When a driverless tug is dead, somebody puts a 10 mm hexagon key through a hole in its left wall and turns this shaft half round. That raises the drive wheels, so the vehicle can be pushed.

Along the axis, zero is the face under the inner bush's flange. Two bushes of 12 mm bore lie at 0 to 10 and at −52 to −42; the outer one's flange reaches to −53.5. The wall's inner face is at −90, with an 18 mm hole. An eccentric 12 mm thick, of 12 mm bore, sits at 15 to 27 with a 4 × 4 mm key and a set screw on it. It is already in place when the shaft is pushed in from the wall's side. Torque is 10 N m, and a roller beside the eccentric, at about 33, presses sideways with 380 N. Used rarely, in a dry place. One per vehicle, 300 a year.

The bushes fix a 12 mm shank, ground to 11.96 mm. The key's 10 mm hexagon measures 11.5 mm over its corners and won't fit in that, so the outer end has an 18 mm head with 3.2 mm of wall round the corners. The head reaches to −88, 2 mm from the wall, so the key finds it straight behind the hole.

The head also stops the shaft against the outer bush's flange. A clip in a 9 mm groove on that bush's other side holds it the other way. This groove is the weakest section in torsion: 16 × 10 N m/(π × 9³) = 70 MPa. The roller bends the shank in the inner bush with 380 N × 28 mm, about 63 MPa. C45 takes both.

It is turned from bar; the keyway is milled open to the end, so the shaft slides past the key, and the hexagon is broached over a drilled hole.

The part in CadQuery (millimetres):

```python
"""Release shaft. Its head reaches to 2 mm from the left wall. The short leg of a 10 mm key turns it half round with 100 N, and raises the drive wheels without power."""

from math import cos, radians, tan
import cadquery as cq

lead_in = 0.5
small_bush = (12, 16, 10, 22, 1.5)
top_x = 134
wing_x = 170
lift_x = 82
release_key, release_head, release_groove = (10, 10), 18, (9, 1.15)  # socket for an ISO 2936 key, head, DIN 6799 9
worm_shaft = 12
crank_gap = 15
crank_t = 12
key_width = 4
keyway_to = 7.8


def drill_point(d):
    return d / 2 / tan(radians(59))


def spun(profile):
    """The half section of a round piece, from (radius, z) points."""
    return cq.Workplane("XZ").polyline(profile).close()


release_r, release_end, release_neck = (worm_shaft - 0.04) / 2, crank_gap + crank_t, lift_x - top_x - small_bush[4] - 0.2
release_clip_z, release_foot = lift_x - top_x + small_bush[2] + 0.3, lift_x - wing_x
release_profile = [(0, release_end), (release_r - lead_in, release_end), (release_r, release_end - lead_in), (release_r, release_clip_z + release_groove[1]), (release_groove[0] / 2, release_clip_z + release_groove[1]),
                   (release_groove[0] / 2, release_clip_z), (release_r, release_clip_z), (release_r, release_neck), (release_head / 2, release_neck), (release_head / 2, release_foot), (0, release_foot)]
key_floor = keyway_to - key_width - 0.3

flats, deep = release_key
socket = cq.Workplane("XY", origin=(0, 0, release_foot)).polygon(6, flats / cos(radians(30))).extrude(deep)
bore = spun([(0, release_foot), (flats / 2, release_foot), (flats / 2, release_foot + deep + 2), (0, release_foot + deep + 2 + drill_point(flats))]).revolve(360, (0, 0, 0), (0, 1, 0))
keyway = (
    cq.Workplane("YZ", origin=(-key_floor, 0, release_end))
    .slot2D(2 * crank_t + key_width, key_width, 90)
    .extrude(-worm_shaft)
)

result = (
    spun(release_profile)
    .revolve(360, (0, 0, 0), (0, 1, 0))
    .cut(socket)
    .cut(bore)
    .cut(keyway)
)
```
